Design the plate that closes a robot's welded pedestal and carries the robot's 302 mm square base. From the turning axis, the base brings four M12 screws at (±130, ±130) mm, which reach 17.5 mm below its face, and two 10 mm dowels at (96, 136) and (−96, −136); underneath, a 242 mm square column is welded on, and a 10 mm hex key must pass straight down to screws at (±166, ±166) in the pedestal's foot. The joint takes 2,500 N m of tipping indoors, and the base must sit flat after welding.

Welding pulls a plate out of flat, so the seat is made last. I laser-cut a 380 mm square from 19.05 mm S235, weld it to the column, then face it to 18 mm and drill, tap and ream it.

Eighteen millimetres gives the M12 screws 17.5 mm of thread, about one and a half diameters. Tipping pulls on two of them with 2,500 / 0.26 / 2 = 4.8 kN each. They stand only 9 mm outside the column's faces, so the plate hardly bends.

The plate covers the foot's screws, so four 12 mm holes let the key through: a 10 mm hexagon measures 11.5 mm over its corners. The dowel holes are reamed 0.025 mm under size and hold the pins by a press fit. The outer edges are chamfered 0.3 mm, because hands meet them.

The model, in FreeCAD:

```python
"""Pedestal top."""

import FreeCAD as App
import Part
from FreeCAD import Vector

GRIP = 0.025  # of a dowel in its hole, taken off the hole
EDGE_BREAK = 0.3  # on the outer edges, which hands meet


def grid(first, second):
    return [(a, b) for a in first for b in second]


def square(half):
    return grid((-half, half), (-half, half))


PEDESTAL_TOP = 380
TOP_THICK = 18  # the top is faced after welding
PEDESTAL_BOLTS, KEY_WAY_D, BASE_BOLTS = square(166), 12, square(130)  # a long hex bit reaches the pedestal's screws through the top
BASE_PINS = [(96, 136), (-96, -136)]
BASE_PIN_D = 10


def holes(d, start, end, spots):
    return [Part.makeCylinder(d / 2, end - start, Vector(x, y, start)) for x, y in spots]


def rim(plate, *sides):
    """The outer edges of a plate's underside (0) or top (-1)."""
    levels = [(0, TOP_THICK)[side] for side in sides]
    return [e for e in plate.Edges if any(abs(e.CenterOfMass.z - z) < 1e-4 for z in levels)]


plate = Part.makeBox(PEDESTAL_TOP, PEDESTAL_TOP, TOP_THICK, Vector(-PEDESTAL_TOP / 2, -PEDESTAL_TOP / 2, 0))
plate = plate.makeFillet(6, [e for e in plate.Edges if abs(e.CenterOfMass.z - TOP_THICK / 2) < 1e-4])
plate = plate.makeChamfer(EDGE_BREAK, rim(plate, 0, -1))
plate = plate.cut(
    holes(12, 0, TOP_THICK, BASE_BOLTS)
    + holes(KEY_WAY_D, 0, TOP_THICK, PEDESTAL_BOLTS)
    + holes(BASE_PIN_D - GRIP, 0, TOP_THICK, BASE_PINS)
)

result = plate
Part.show(result)
```
